- Carries about 6 kg of mains and control gear inside the beam of a mobile greenhouse gantry.
- Datum: centre of the mounting plane. Two horizontal rails, slot centres at y = ±192.5, take M6 slot nuts. Outside height over the rails is 425 mm.
- Room: 840 mm wide; a roof reaches 165 mm out.
- Gear: a 420 mm DIN rail, three M4 at 195 pitch; computer, M4 on 80 × 156; two drivers, M4 at 110; a switch bracket, M4 at 36; a 140 × 90 circuit board, six M3 on a 66 × 82 grid. The tallest unit stands 136 mm high.
- Cables leave at front and rear through entry frames that need 112 × 36 openings, with M4 screws on 130 × 32. Mains inlet at the front and network socket at the rear need 24 mm holes, each with two M3 screws at opposite corners of a 24 × 19 rectangle.
- A removable vented cover closes the face and the underside, where the main switch reaches through it. It takes four M4 screws on 576 × 240.
- Must be earthed. Humid air.
- 60 a year.

Mains gear needs a stiff metal back that can be earthed, and walls for its connectors. One folded channel gives both. It is 1.5 mm galvanised steel, laser-cut and bent. The zinc resists damp and stays bare, so earth studs make contact without masking.

The channel is 600 mm wide and 416 mm high, which covers both rail slots and stays within the rails. Its lips stand 145 mm off the plate, clear of the 136 mm unit. They turn in 20 mm and take the cover's four screws.

The DIN rail and computer sit in the upper half; drivers and circuit board sit below. Both side walls have the same entry cut-out, low down, with the inlet and network holes above. The sheet is too thin for useful threads, so the M4 points are 5.4 mm holes for clinch nuts, and the board's points are 4.2 mm holes for clinched standoffs. Two 4 mm holes take separate studs, for the supply's earth and for bonding.

The part in build123d (millimetres):

```python
"""Electrical plate. A channel whose side walls take the cable entries, the mains inlet and the network socket, and whose lips take the cover.

Origin in the middle of the plate's front face, 1.5 in front of the mounting plane; x to the rear of the gantry, y up, z toward the cover."""

from collections import namedtuple
from build123d import *

BOTH = (-1, 1)
UP = (0, 0, 1)
BACK = (0, 1, 0)
HANGING = (Align.CENTER, Align.CENTER, Align.MAX)
CLEAR = {3: 3.4, 4: 4.5, 5: 5.5, 6: 6.6, 8: 9}
CLINCH_HOLE = {3: 4.2, 4: 5.4, 5: 6.4}
LEAD_IN = 0.5


def square(x, y, centre=(0, 0)):
    """The four corners of a hole pattern, x by y."""
    return [(centre[0] + i * x / 2, centre[1] + j * y / 2) for i in BOTH for j in BOTH]


def row(count, pitch, middle=0):
    return [middle + (k - (count - 1) / 2) * pitch for k in range(count)]


CELL = 40
TOP = 2140
BEAM_Z = 1735
TOP_Z = TOP - CELL / 2
PLATE_W, PLATE_H, PLATE_T, PLATE_DEPTH, PLATE_LIP = 600, 416, 1.5, 145, 20
PLATE_SCREWS, PLATE_EARTH, PLATE_BOND = square(280, TOP_Z - BEAM_Z), (-270, -25), (-200, -25)  # studs for the supply's earth and for the bonds
BAY_COVER_H = 422
BAY_COVER_SCREWS = square(PLATE_W - 24, 240)
ENTRY_AT = (-100, 80)
ENTRY_CUT = (112, 36)
ENTRY_SCREWS = square(130, 32)
DIN_X = -65
DIN_Y = 85
DIN_H = 7.5
DIN_SCREWS = row(3, 195)
COMPUTER_AT = (215, 80)
COMPUTER_SCREWS = square(80, 156)
DRIVERS_AT = [(70, -100), (180, -100)]
DRIVER_SCREWS = [(0, -55), (0, 55)]
BOARD_AT = (-90, -100)
BOARD_SCREWS = [(x, y) for x in row(3, 66) for y in row(2, 82)]
BREAKER_AT = (-215, 60)
BREAKER_BODY = (36, 85, 70)
BREAKER_SHELF = DIN_H + BREAKER_BODY[2] - BAY_COVER_H / 2
BRACKET_BOLTS = [(-18, 33), (18, 33)]
INLET_AT, NETWORK_AT = (60, 80), (40, 100)  # y and z on the front and on the rear wall
D_HOLE = 24
D_SCREWS = [(-12, -9.5), (12, 9.5)]
Bore = namedtuple("Bore", "at normal d depth kind counterbore countersink")
HOLE_TABLE = []  # every round hole of the plate


def facing(normal, points, along=None):
    """Places at the points, with z along the normal and x along the given direction, if any."""
    return [Location(Plane(p, x_dir=along, z_dir=normal)) for p in points]


def level(points, z):
    return [(x, y, z) for x, y in points]


def block(xs, ys, zs, mode=Mode.ADD):
    with Locations((min(xs), min(ys), min(zs))):
        Box(abs(xs[1] - xs[0]), abs(ys[1] - ys[0]), abs(zs[1] - zs[0]), align=Align.MIN, mode=mode)


def span(width, middle=0):
    return middle - width / 2, middle + width / 2


def holes(normal, points, d, depth, counterbore=None, countersink=0, kind="through"):
    """Holes from the face that looks along the normal. kind: through, seat (flat-bottomed) or reamed; reamed ones over 10 get a lead-in."""
    countersink = d + 2 * LEAD_IN if kind == "reamed" and d > 10 else countersink
    places = facing(normal, points)
    with Locations(*places):
        Cylinder(d / 2, depth, align=HANGING, mode=Mode.SUBTRACT)
        if counterbore:
            Cylinder(counterbore[0] / 2, counterbore[1], align=HANGING, mode=Mode.SUBTRACT)
        if countersink:
            Cone(d / 2, countersink / 2, (countersink - d) / 2, align=HANGING, mode=Mode.SUBTRACT)
    HOLE_TABLE.extend(Bore(p, normal, d, depth, kind, counterbore, countersink) for p in points)


def strip(points, t, r=None):
    """Section of a folded sheet: it lies left of the line, with square bends of radius r inside."""
    r = r or t
    line = [Vector(*p) for p in points]
    lefts = [Vector(a.Y - b.Y, b.X - a.X).normalized() * t for a, b in zip(line, line[1:])]
    other = [line[0] + lefts[0], *(p + a + b for p, a, b in zip(line[1:], lefts, lefts[1:])), line[-1] + lefts[-1]]
    with BuildSketch() as section:
        Polygon(*[(p.X, p.Y) for p in line + other[::-1]], align=None)
        for k in range(1, len(line) - 1):
            turns_left = lefts[k - 1].cross(lefts[k]).Z > 0
            for corner, outside in ((line[k], turns_left), (other[k], not turns_left)):
                fillet(section.vertices().sort_by_distance(corner)[0], r + t if outside else r)
    return section.sketch


def along_y(section, ys):
    """Extrudes an (x, z) section between two values of y."""
    extrude(Plane.XZ.offset(-ys[0]) * section, ys[1] - ys[0], dir=BACK)


def moved(points, centre):
    return [(x + centre[0], y + centre[1]) for x, y in points]


PLATE_THREADS = {"rail": [(DIN_X + x, DIN_Y) for x in DIN_SCREWS], "computer": moved(COMPUTER_SCREWS, COMPUTER_AT),
                 "drivers": [p for at in DRIVERS_AT for p in moved(DRIVER_SCREWS, at)], "breaker": moved(BRACKET_BOLTS, (BREAKER_AT[0], BREAKER_SHELF))}
WALL_NUTS = {s: [(s * (PLATE_W / 2 - PLATE_T), y, z) for y, z in moved(ENTRY_SCREWS, ENTRY_AT)] for s in BOTH}

x, t = PLATE_W / 2, PLATE_T
with BuildPart() as plate:
    along_y(strip([(PLATE_LIP - x, PLATE_DEPTH), (-x, PLATE_DEPTH), (-x, -t), (x, -t), (x, PLATE_DEPTH), (x - PLATE_LIP, PLATE_DEPTH)], t), span(PLATE_H))
    block(span(PLATE_W), span(ENTRY_CUT[0], ENTRY_AT[0]), span(ENTRY_CUT[1], ENTRY_AT[1]), Mode.SUBTRACT)
    holes(UP, level(PLATE_SCREWS, 0), CLEAR[6], t)
    holes(UP, level(moved(BOARD_SCREWS, BOARD_AT), 0), CLINCH_HOLE[3], t)
    holes(UP, level([PLATE_EARTH, PLATE_BOND], 0), 4, t)
    holes(UP, level(sum(PLATE_THREADS.values(), []), 0) + level(BAY_COVER_SCREWS, PLATE_DEPTH), CLINCH_HOLE[4], t)
    for s, at in zip(BOTH, (INLET_AT, NETWORK_AT)):
        holes((-s, 0, 0), WALL_NUTS[s], CLINCH_HOLE[4], t)
        holes((s, 0, 0), [(s * x, *at)], D_HOLE, t)
        holes((s, 0, 0), [(s * x, at[0] + u, at[1] + s * v) for u, v in D_SCREWS], CLEAR[3], t)

result = plate.part
```
